- Carries a servo motor's rotor and drives the machine. Datum: mounting face z = 0, +z toward the machine.
- Coupling: 19 h6, tip at z = 55; key 6 x 6 x 42, keyway ending at z = 10, floor 15.5 from the far side.
- Oil seal: 24 mm lip at z = 0.5.
- Bearings: bore 25, z = -20 to -8; bore 20, z = -157 to -145, with a 1.2 mm circlip behind.
- Two rotor cores, bore 26, z = -124 to -29, clocked by one 4 x 4 x 20 key at their joint; a 4 mm ring at each end, bore 25.97.
- Encoder hub: bore 10, seat at z = -162, floor at z = -174.5, held by an M4 screw; a 0.3 shim, picked from 0.1 to 0.6, lies between it and the shaft's shoulder at z = -161.7.
- 490 N sideways at z = 27.5, 196 N thrust, 19.1 N m, 5,000 rpm.
- 20,000 a year.

Bearings, cores and rings are fitted from one end or the other, so the diameters step up to a 31 mm collar between the front bearing and the rotor: 19, 24 and 25 from the front; 10, 20, 24 and 26 from the rear.

C45 is turned between centres, and the journals are ground, with a relief 2 wide and 0.3 deep where the wheel meets a shoulder. The seal's track is hardened against the lip.

The weakest place is the output keyway. Counting only a 15.5 mm round there, 8.6 N m of bending and 19.1 N m of torque give about 50 MPa, before stress raisers.

The core seat is 0.03 over 26, so a shrink fit carries the torque and the small key only sets the angle. The shaft ends 0.5 short of the hub's floor, which lets the hub seat on the shim at the shaft's shoulder. The tip has an M5 thread.

The model, in build123d:

```python
"""Shaft."""

import math
from build123d import *

M3, M4, M5 = 3, 4, 5
PITCH = {M3: 0.5, M4: 0.7, M5: 0.8}
FLANGE_T = 10
FRAME_L = 145
FRAME_REAR = -FLANGE_T - FRAME_L
FRONT_BEARING, REAR_BEARING, SEAL = (25, 47, 12), (20, 42, 12), (24, 38, 7)
WAVE_SEAT = -6
WAVE_GAP = 2
FRONT_BEARING_Z = WAVE_SEAT - WAVE_GAP - FRONT_BEARING[2]
REAR_T = 5
REAR_FACE = FRAME_REAR - REAR_T
REAR_WALL = 3
REAR_BEARING_Z = REAR_FACE + REAR_WALL
SHEET_T = 0.5
SHEETS = 190
STACK_L = SHEETS * SHEET_T
STACK_FRONT = -29  # leaves 4 of air between the winding and the front bearing's boss
STACK_REAR = STACK_FRONT - STACK_L
MAGNET_ROWS = 2
CORE_BORE = 26
CORE_L = STACK_L / MAGNET_ROWS
CORE_KEY_W = 4
CORE_KEY_L = 20
CORE_KEY_DEEP = 2.5
BALANCE_T = 4
SHAFT_D, SHAFT_TIP, SHAFT_SHOULDER = 19, 55, 4.5
KEY_W, KEY_L, KEY_REACH, KEYWAY_DEEP, KEY_FIT = 6, 42, 45, 3.5, 0.02  # keyway P9, ending 45 from the tip
KEY_Z = SHAFT_TIP - KEY_REACH + KEY_L / 2
COLLAR_D, REAR_SHOULDER_D, STUB_D = 31, 24, 10
BEARING_FIT, CORE_FIT, HUB_PLAY = 0.01, 0.03, 0.01
RELIEF_W, RELIEF_DEEP = 2, 0.3
CLIP_GROOVE_D = 19
CLIP_GROOVE_W = 1.3
TIP_THREAD_L, STUB_THREAD_L = 12, 10
HUB_Z = 2
DISC_SEAT_L = 2.5
HUB_WALL = 3
DISC_Z = 15
SHIM_T = 0.3  # picked from 0.1 to 0.6 to set the gap between disc and mask
HUB_SEAT = REAR_FACE - HUB_Z + SHIM_T
HUB_SHOULDER = DISC_Z + DISC_SEAT_L
HUB_FLOOR = HUB_SHOULDER - HUB_WALL
SHAFT_END = REAR_FACE - HUB_FLOOR + 0.5  # the hub seats on its shim, not on the shaft's end
TOP = (Align.CENTER, Align.CENTER, Align.MAX)


def outline(points, plane=Plane.XY):
    """A sketch through corners (u, v), or (u, v, radius) where they are rounded."""
    with BuildSketch(plane) as sketch:
        Polygon(*[p[:2] for p in points], align=None)
        for u, v, radius in (p for p in points if len(p) == 3):
            fillet(sketch.vertices().sort_by_distance((u, v, 0))[0], radius)
    return sketch.sketch


def section(points):
    """Half of a round piece's section, as (radius, z)."""
    return outline(points, Plane.XZ)


def drill_point(d):
    return d / 2 / math.tan(math.radians(70))


def tapped_hole(size, thread, drilled):
    """A blind tapped hole from z = 0 down: the thread at its major diameter, the tap drill and its point."""
    core = size - PITCH[size]
    with BuildPart(mode=Mode.PRIVATE) as hole:
        revolve(section([(0, 0), (size / 2, 0), (size / 2, -thread), (core / 2, -thread), (core / 2, -drilled), (0, -drilled - drill_point(core))]), Axis.Z)
    return hole.part


COLLAR_REAR = STACK_FRONT + BALANCE_T
FRONT_STEPS = [
    (SHAFT_D, SHAFT_TIP, SHAFT_SHOULDER, (0.8, 0.8), True),
    (SEAL[0], SHAFT_SHOULDER, WAVE_SEAT - 0.5, (0.6, 1.5), True),
    (FRONT_BEARING[0] + BEARING_FIT, WAVE_SEAT - 0.5, FRONT_BEARING_Z, (0.4, 1), True),
    (COLLAR_D, FRONT_BEARING_Z, COLLAR_REAR, (0.3, 0.3), False)]
REAR_STEPS = [
    (STUB_D - HUB_PLAY, SHAFT_END, HUB_SEAT, (0.5, 0.5), True),
    (REAR_BEARING[0] + BEARING_FIT, HUB_SEAT, REAR_BEARING_Z + REAR_BEARING[2], (0.5, 1), True),
    (REAR_SHOULDER_D, REAR_BEARING_Z + REAR_BEARING[2], STACK_REAR - BALANCE_T - 2, (0.3, 0.3), False),
    (CORE_BORE + CORE_FIT, STACK_REAR - BALANCE_T - 2, COLLAR_REAR, (0.5, 1.5), True)]


def shaft_side(steps, way):
    """Corners of the steps, with a relief at each shoulder that the grinding wheel meets."""
    corners = []
    for d, start, end, (radial, axial), ground in steps:
        corners += [(d / 2 - radial, start), (d / 2, start + way * axial)]
        relief = end - way * RELIEF_W
        corners += [(d / 2, relief), (d / 2 - RELIEF_DEEP, relief), (d / 2 - RELIEF_DEEP, end)] if ground else [(d / 2, end)]
    return corners


SHAFT_HOLES = [(SHAFT_TIP, 0, M5, TIP_THREAD_L), (SHAFT_END, 180, M4, STUB_THREAD_L)]  # end, turned over by, size, thread
KEYWAYS = [(SHAFT_D / 2 - KEYWAY_DEEP, KEY_Z, KEY_W, KEY_L), (CORE_BORE / 2 - CORE_KEY_DEEP, STACK_REAR + CORE_L, CORE_KEY_W, CORE_KEY_L)]  # floor, middle, width, length
CENTRE_MOUTH = 1.2  # the centres' cones are this much wider than the threads

with BuildPart() as shaft:
    revolve(section([(0, SHAFT_TIP), *shaft_side(FRONT_STEPS, -1), *reversed(shaft_side(REAR_STEPS, 1)), (0, SHAFT_END)]), Axis.Z)
    with BuildSketch(Plane.XY.offset(REAR_BEARING_Z)):
        Circle(REAR_BEARING[0])
        Circle(CLIP_GROOVE_D / 2, mode=Mode.SUBTRACT)
    extrude(amount=-CLIP_GROOVE_W, mode=Mode.SUBTRACT)
    for floor, middle, width, length in KEYWAYS:
        with BuildSketch(Plane.XZ.offset(-floor)):
            with Locations((0, middle)):
                SlotOverall(length - KEY_FIT, width - KEY_FIT, rotation=90)
        extrude(amount=-width, mode=Mode.SUBTRACT)
    for end, over, size, thread in SHAFT_HOLES:
        hole, mouth = tapped_hole(size, thread, thread + 3), (size + CENTRE_MOUTH) / 2
        with Locations(Location((0, 0, end), (over, 0, 0))):
            add(hole, mode=Mode.SUBTRACT)
            Cone(1, mouth, (mouth - 1) / math.tan(math.radians(30)), align=TOP, mode=Mode.SUBTRACT)

result = shaft.part
```
